A 22 g flying toy can also spin on a table like a top. It needs a point that the child plugs in for that, and takes off to fly.

- Datum: the flat underside of the toy's lower finger wheel, distances downward.
- The wheel is 30 mm across, with three 1.2 mm holes, 2.5 deep, at 120° on a 15.8 mm circle about the spin axis.
- The toy must be able to lean 30° before the wheel's edge touches the table.
- Toy and point together may stand 60 mm tall; the toy alone is 41.8.
- It must hold by itself when the toy is lifted, and come off with a fingernail, many times over.
- It runs on wood, glass and tiles.
- Every gram unbalances or slows the toy.
- Quantity: 500,000 a year.

Lean decides the height: 15 mm x tan 30° = 8.7 mm at least. At 11.6 mm the toy leans 38° before the wheel touches, and the total of 53.4 mm stays under 60.

I mould it in polypropylene, which is tough, slides well and survives repeated plugging. The body is a hollow dome, 17.4 mm across at its base, with walls of about 1.1 mm and a small rounded nose. Hollow, it is light and cools evenly.

Three pins, 1.3 mm across and 1.5 long, plug into the holes. Flats 1.05 mm apart leave only four corners to crush in the 1.2 mm holes, so the push is light and the grip tolerates some spread in size. A post inside the wall backs each pin. Between the pins, three notches 5 mm wide and 0.8 high let a nail in to prise it off.

Once off, the point is a choking hazard: 17.4 mm across and 13.1 long with its pins, it fits whole in the 31.7 mm small-parts cylinder. A point this size can't go with a toy for children under three, and the pack must carry the small-parts warning.

The part in build123d (millimetres):

```python
"""Tip. Hollow point for spinning on a table; three pins plug it into the toy's lower finger wheel.

The origin is the end of the point, with z up; the wheel's flat underside, the brief's datum, lies at z = TIP_H.
"""

from build123d import *

TIP_H = 11.6
TIP_R = 8.7
TIP_PINS = 3
PIN_CIRCLE_R = 7.9
PIN_D = 1.3
PIN_L = 1.5
PIN_FLATS = 1.05  # only the pins' corners crush in the holes
TIP_WALL = 1.1
NAIL_NOTCH_W, NAIL_NOTCH_H = 5, 0.8  # between the pins, to prise the tip off
ON_FLOOR = (Align.CENTER, Align.CENTER, Align.MIN)


def section(points, plane=Plane.XZ):
    """A closed outline; a corner with a third number is rounded to that radius."""
    with BuildSketch() as sketch:
        with BuildLine():
            Polyline(*[p[:2] for p in points], close=True)
        make_face()
        for x, y, radius in (p for p in points if len(p) > 2):
            fillet(sketch.vertices().sort_by_distance((x, y, 0))[0], radius)
    return plane * sketch.sketch.face()


def turned(points):
    """The solid that an outline of (radius, height) sweeps about z."""
    with BuildPart() as solid:
        revolve(section(points), Axis.Z)
    return solid.part


def tip_body(inset=0):
    """The pointed dome, or the room that lies inset inside it."""
    nose, waist = (0.75, 0.3 + 1.4 * inset), (4.4 - 0.8 * inset, 4.2 + 0.6 * inset)
    with BuildPart() as body:
        with BuildSketch(Plane.XZ):
            with BuildLine():
                TangentArc((0, 1.4 * inset), nose, tangent=(1, 0))
                flank = ThreePointArc(nose, waist, (TIP_R - 1.05 * inset, TIP_H - 0.7))
                Polyline(flank @ 1, (TIP_R - inset, TIP_H), (0, TIP_H), (0, 1.4 * inset))
            make_face()
        revolve(axis=Axis.Z)
    return body.part


def tip_pin():
    with BuildPart() as pin:
        revolve(section([(0, 0), (PIN_D / 2, 0), (PIN_D / 2, PIN_L - 0.3), (PIN_D / 2 - 0.2, PIN_L), (0, PIN_L)]), Axis.Z)
        Box(PIN_FLATS, PIN_FLATS, PIN_L, align=ON_FLOOR, mode=Mode.INTERSECT)
    return pin.part


def nail_notches():
    half, floor = NAIL_NOTCH_W / 2, TIP_H - NAIL_NOTCH_H
    outline = section([(0.3 - half, floor, 0.4), (half - 0.3, floor, 0.4), (half, TIP_H), (-half, TIP_H)], Plane.YZ)
    notch = extrude(outline, TIP_R + 1, dir=(1, 0, 0), mode=Mode.PRIVATE)
    return [Rot(0, 0, (k + 0.5) * 360 / TIP_PINS) * notch for k in range(TIP_PINS)]


with BuildPart() as tip:
    add(tip_body())
    add(tip_body(TIP_WALL), mode=Mode.SUBTRACT)
    with PolarLocations(0, TIP_PINS):
        add(Pos(PIN_CIRCLE_R, 0) * turned([(0, 6), (1.05, 6), (0.95, TIP_H), (0, TIP_H)]) & tip_body(TIP_WALL / 2))
    with PolarLocations(PIN_CIRCLE_R, TIP_PINS):
        add(Pos(0, 0, TIP_H) * tip_pin())
    add(nail_notches(), mode=Mode.SUBTRACT)

result = tip.part
```
